A small racing aircraft carries its camera on top, where crashes shake it. This part holds the camera. The datum is the centre of four post tops, with y to the rear and z up.

- M2 studs, 5 mm long, rise from the posts on a 16 mm square.
- The camera unit weighs 2.7 g and is 14 mm wide, 12 mm high and 7.1 mm deep. Its front face is centred on the lens axis at (0, −3, 10.1), and the lens looks forward and 10° up.
- A 9 mm square lens mount projects from the front. A metal shield 9.5 mm wide covers the back, its upper edge 1.9 mm above the lens axis.
- Wires leave at the side; the button and aerial are on top.
- The camera must come out without tools.
- Propellers sweep to within 17 mm of the centre on the diagonals.
- It must survive 2 m drops. The shop cannot print soft filament.
- 3,000 a year.

A rigid bracket would pass each knock straight to the camera, so the holder is soft TPU. At 3,000 a year a mould pays, provided that it stays simple: two plates and no slides.

The holder is an open cage 10.4 mm high, with 1.6 mm walls in front and behind. One rail on each side joins them and leaves room for the wires. The lens mount rests in a saddle in the front wall. A catch on the rear wall reaches 0.7 mm over the shield's upper edge. The camera is pushed in from above and freed by bending the catch.

The pocket narrows upward by 1° a side, which releases the mould and squeezes the camera near the top. The saddle, catch and outer sides have 3°, because the plates shut against each other there.

Four ears, 1.4 mm thick, have 1.8 mm holes that stretch over the M2 studs and sink into their threads. This saves nuts, but a hard crash may pull the cage off.

The model, in OpenSCAD:

```openscad
/*
Camera holder. A soft cage that grips the camera and hooks over its shield, on four ears that are pushed over the studs of the upper posts.

Drawn about the camera: the origin is the centre of its front face, 3 mm ahead of the brief's datum and 10.1 mm above it, and z leans 10 degrees to the rear.
*/

$fn = 96;
eps = 0.01;

FRAME_T = 1.5;
FRAME_Z = 3; // underside, as the craft lies on its battery band
DECK_Z = FRAME_Z + FRAME_T;
STACK = 16; // standard 16 x 16 M2 board stack
POST_L = 5;
POST_M = 2;
BOARD_T = 1;
BOARD_Z = DECK_Z + POST_L;
BOARD_TOP = BOARD_Z + BOARD_T;
CAMERA_AT = [0, -3, 25.6];
CAMERA_TILT = 10;
CAMERA_W = 14;
CAMERA_H = 12;
CAMERA_T = 0.8;
MOUNT_W = 9;
VTX_Y = 4.6;
VTX_BACK = VTX_Y + CAMERA_T;
SHIELD_H = 7.5;
SHIELD_T = 1.7;
SHIELD_Z = -1.9;
HOLDER_Z = BOARD_TOP + POST_L;
HOLDER_H = 10.4;
HOLDER_WALL = 1.6;
HOLDER_LEAD = 0.4;
HOLDER_DRAFT = 1; // the pocket has the camera's size at its lower edge, and so is 0.25 tight at the top; moulded, as the shop prints no soft filament
SHUT_OFF = 3; // draft of the cage's sides, the saddle and the catch, beside which the mould's halves shut on each other
POCKET_L = VTX_BACK + SHIELD_T;
RAIL_Z = 6.2;
RAIL_H = 1.6;
RAIL_T = 1.4;
// hooks over the transmitter's shield
CATCH_W = 5;
CATCH_REACH = 0.7;
CATCH_LAND = 0.4;
CATCH_RAMP = 1.4;
CATCH_Z = SHIELD_Z + SHIELD_H / 2;
EAR_W = 4.3;
EAR_T = 1.4;
EAR_R = 0.5;
EAR_HOLE = POST_M - 0.2; // stretches over the stud and sinks into its thread
STACK_HOLES = [for (p = [[1, -1], [1, 1], [-1, 1], [-1, -1]]) p * STACK / 2];

// The tops of the posts, seen from the camera.
module on_floor() {
    rotate([CAMERA_TILT, 0, 0])
        translate([0, 0, HOLDER_Z] - CAMERA_AT)
            children();
}

// All that lies between two heights over the posts.
module slab(low, high) {
    on_floor()
        translate([-2 * STACK, -2 * STACK, low])
            cube([4 * STACK, 4 * STACK, high - low]);
}

module rounded_rectangle(size, radius) {
    offset(r = radius)
        offset(delta = -radius)
            square(size, center = true);
}

// A prism about the holder's pocket that narrows upward by the draft. It has these sizes at the camera's lower edge, and is cut off at two heights over the posts.
module cage_prism(width, length, low, high, radius = 0, side_draft = HOLDER_DRAFT) {
    intersection() {
        hull()
            for (z = [-CAMERA_H, CAMERA_H / 2]) {
                rise = z + CAMERA_H / 2;
                size = [width - 2 * rise * tan(side_draft), length - 2 * rise * tan(HOLDER_DRAFT)];
                translate([0, POCKET_L / 2, z - eps])
                    linear_extrude(eps)
                        if (radius > 0)
                            rounded_rectangle(size, radius);
                        else
                            square(size, center = true);
            }
        slab(low, high);
    }
}

// The room for the camera; the sides are open but for two rails.
module pocket() {
    difference() {
        cage_prism(2 * STACK, POCKET_L, -0.5, HOLDER_H + 0.5);
        difference() {
            slab(RAIL_Z, RAIL_Z + RAIL_H);
            cage_prism(CAMERA_W, 2 * STACK, RAIL_Z - 0.5, RAIL_Z + RAIL_H + 0.5);
        }
    }
}

// The seat of the lens mount, seen from ahead: wider toward its mouth.
module saddle_outline() {
    mouth = MOUNT_W * (1 + 2 * tan(SHUT_OFF));
    polygon([
        [-MOUNT_W / 2, -MOUNT_W / 2], [MOUNT_W / 2, -MOUNT_W / 2],
        [mouth / 2, MOUNT_W / 2], [-mouth / 2, MOUNT_W / 2]
    ]);
}

// Chamfers on the pocket's upper edges, front and rear.
module pocket_lead() {
    t = tan(HOLDER_DRAFT);
    slope = tan(CAMERA_TILT);
    top = (HOLDER_Z + HOLDER_H - CAMERA_AT[2]) / cos(CAMERA_TILT); // height of the cage's top at y = 0
    rise = (top + CAMERA_H / 2) * t;
    for (edge = [[-1, rise / (1 - t * slope)], [1, (POCKET_L - rise) / (1 + t * slope)]]) {
        side = edge[0];
        corner = [edge[1], top + edge[1] * slope];
        along = side * HOLDER_LEAD * [cos(CAMERA_TILT), sin(CAMERA_TILT)];
        down = HOLDER_LEAD * [side * sin(HOLDER_DRAFT), -cos(HOLDER_DRAFT)];
        over = 0.1 * (along - down);
        rotate([90, 0, 90])
            linear_extrude(2 * STACK, center = true)
                polygon([corner + along + over, corner + down - over, corner - along - down]);
    }
}

// Hooks over the transmitter's shield, with a ramp for the shield's lower edge.
module holder_catch() {
    tip = POCKET_L - CATCH_REACH;
    back = POCKET_L + HOLDER_WALL - HOLDER_LEAD;
    crest = CATCH_Z + CATCH_LAND + CATCH_RAMP;
    low = CATCH_W / 2 + (CATCH_Z + 1) * tan(SHUT_OFF);
    high = CATCH_W / 2 - (crest + 1 - CATCH_Z) * tan(SHUT_OFF);
    intersection() {
        rotate([90, 0, 90])
            linear_extrude(2 * CATCH_W, center = true)
                polygon([
                    [POCKET_L, 0], [back, 0], [back, crest],
                    [POCKET_L + HOLDER_LEAD / 2, crest],
                    [tip, CATCH_Z + CATCH_LAND], [tip, CATCH_Z], [POCKET_L, CATCH_Z]
                ]);
        rotate([90, 0, 0])
            linear_extrude(4 * POCKET_L, center = true)
                polygon([[-low, -1], [low, -1], [high, crest + 1], [-high, crest + 1]]);
    }
}

// Where the ears begin, in the middle of the cage's walls.
function ear_root(y) =
    CAMERA_AT[1] + y / cos(CAMERA_TILT) - (CAMERA_AT[2] - HOLDER_Z) * tan(CAMERA_TILT);

// The ears lie on the posts, and their edges lean with the camera.
module ears() {
    front = ear_root(-HOLDER_WALL / 4);
    rear = ear_root(POCKET_L + HOLDER_WALL / 2);
    on_floor()
        multmatrix([
            [1, 0, 0, 0],
            [0, 1, tan(CAMERA_TILT), 0],
            [0, 0, 1, 0],
            [0, 0, 0, 1]
        ])
            linear_extrude(EAR_T)
                for (p = STACK_HOLES) {
                    root = p[1] > 0 ? rear : front;
                    end = p[1] > 0 ? p[1] + EAR_W / 2 : p[1] - EAR_W / 2;
                    translate([p[0], (root + end) / 2])
                        rounded_rectangle([EAR_W, abs(end - root)], EAR_R);
                }
}

difference() {
    union() {
        difference() {
            cage_prism(CAMERA_W + 2 * RAIL_T, POCKET_L + 2 * HOLDER_WALL, 0, HOLDER_H, EAR_R, SHUT_OFF);
            pocket();
            rotate([90, 0, 0])
                linear_extrude(4 * HOLDER_WALL, center = true)
                    saddle_outline();
            pocket_lead();
        }
        holder_catch();
        ears();
    }
    on_floor()
        for (p = STACK_HOLES)
            translate([p[0], p[1], -eps])
                cylinder(d = EAR_HOLE, h = EAR_T + 2 * eps);
}
```
